A pin is needed, 2,000 a year, to carry the pull of a robotic thumb's drive into the thumb's tip. It passes through a link's plain bush, 10 mm long with a 3.03 mm bore, that swings 49° on it, and sits in 3.02 mm holes in two soft zinc cheeks, about 10.8 mm apart inside, whose outer mouths are chamfered 0.5 mm at 15 mm across. A knock on the thumb loads the bush with 380 N; nothing may stand out of the cheeks, and the pin must not creep sideways.

Bending decides the material. Each cheek takes 190 N, about 6.45 mm from the middle, and the bush spreads the load over 10 mm. The moment is 190 × (6.45 − 2.5) = 750 N·mm, which in a 3 mm pin makes about 280 MPa. Case-hardened 16MnCr5 bears that, and gives the bush a hard, ground surface to run on.

A press fit would strain the zinc for years, so the 3 mm shank slips into the cheeks. The pin is held by its ends instead: a countersunk head, 4 mm across and 0.5 mm deep, fills one chamfer, and the tail is spun into the same shape in the other. At 15 mm overall both ends finish flush.

It is turned, case-hardened with the tail kept soft for spinning, and ground, then nickel-plated against rust.

CAD program (CadQuery, mm):

```python
"""Thumb crank pin, drawn with its tail already spun; it goes in with a straight 3 mm tail, about 15.2 mm long overall."""

import cadquery as cq

PIVOT_D = 3
RIVET_HEAD = 0.5
THUMB_CRANK_PIN_L = 15


def turned(profile):
    points = [(0, profile[0][1]), *[(d / 2, z) for d, z in profile], (0, profile[-1][1])]
    return cq.Workplane("XZ").polyline(points).close().revolve(360, (0, 0, 0), (0, 1, 0))


diameter = PIVOT_D
length = THUMB_CRANK_PIN_L

head, end = diameter + 2 * RIVET_HEAD, length / 2

result = turned([(head, end), (diameter, end - RIVET_HEAD), (diameter, RIVET_HEAD - end), (head, -end)])
```
